In travel, a lamp flap closes an opening 168 mm wide and 662 mm high in a robot's round cabinet of 220 mm outer radius. The flap revolves about its own upright axis, 190 mm from the cabinet's axis, and its outer skin must end flush with the cabinet. Four ribs, up to 120 mm wide, follow the skin's inner face 16, 91, 569 and 644 mm above the opening's lower edge. People may press on it with 100 N; UV-C lamps work behind it, and it is wiped daily. 600 skins a year.

Turning sets the width. At 162 mm the skin's corners swing 82.3 mm from the flap's axis and pass the opening's edges, 84 mm from the middle, with about 2 mm to spare. Closed, the gap is 3 mm at the sides. The height is 654 mm.

I use 2 mm 5052 sheet, laser-cut, rolled to 220 mm outside and powder coated. UV-C does not age the metal, and rolling needs no mould. The laser leaves the cut edges sharp, and a hand meets them as it wipes the flap. Before coating they are brushed to a 0.3 mm break all round, on both faces.

The curve does the stiffening. It rises 15.5 mm across the width, which makes the sheet some 60 times stiffer lengthwise than a flat one. Pressing with 100 N midway between the inner ribs, 478 mm apart, gives about 18 MPa lengthwise.

There is no hole in it: the ribs are bonded, so the face wipes clean.

CAD program (CadQuery, mm):

```python
"""Flap skin, drawn as the flap stands open, with the skin toward +y, inside the cabinet.

The origin is on the flap's axis at the floor, 412 mm below the opening's lower edge.
"""

import math
import cadquery as cq

CABINET_R = 220
PIVOT_R = 190
FLAP_HALF = 81
FLAP_Z = (415, 1069)
SKIN_T = 2
EDGE_BREAK = 0.3  # brushed onto the cut edges before coating, as a hand meets them


def sector(r0, r1, first, last, z):
    """Part of a ring, from one bearing to another."""
    def spot(r, bearing):
        return r * math.sin(math.radians(bearing)), -r * math.cos(math.radians(bearing))

    middle = (first + last) / 2
    return (
        cq.Workplane("XY", origin=(0, 0, z))
        .moveTo(*spot(r0, first))
        .threePointArc(spot(r0, middle), spot(r0, last))
        .lineTo(*spot(r1, last))
        .threePointArc(spot(r1, middle), spot(r1, first))
        .close()
    )


def door_panel():
    """The curved panel that closes an opening at the front."""
    arc = math.degrees(math.asin(FLAP_HALF / CABINET_R))
    return sector(CABINET_R - SKIN_T, CABINET_R, -arc, arc, FLAP_Z[0])


SKIN_CENTRE = (0, -PIVOT_R, 0)

skin = (
    door_panel()
    .extrude(FLAP_Z[1] - FLAP_Z[0])
    .rotate((0, 0, 0), (0, 0, 1), 180)
    .translate(SKIN_CENTRE)
)
skin = skin.faces("%CYLINDER").edges().chamfer(EDGE_BREAK)  # all round both faces

result = skin
```
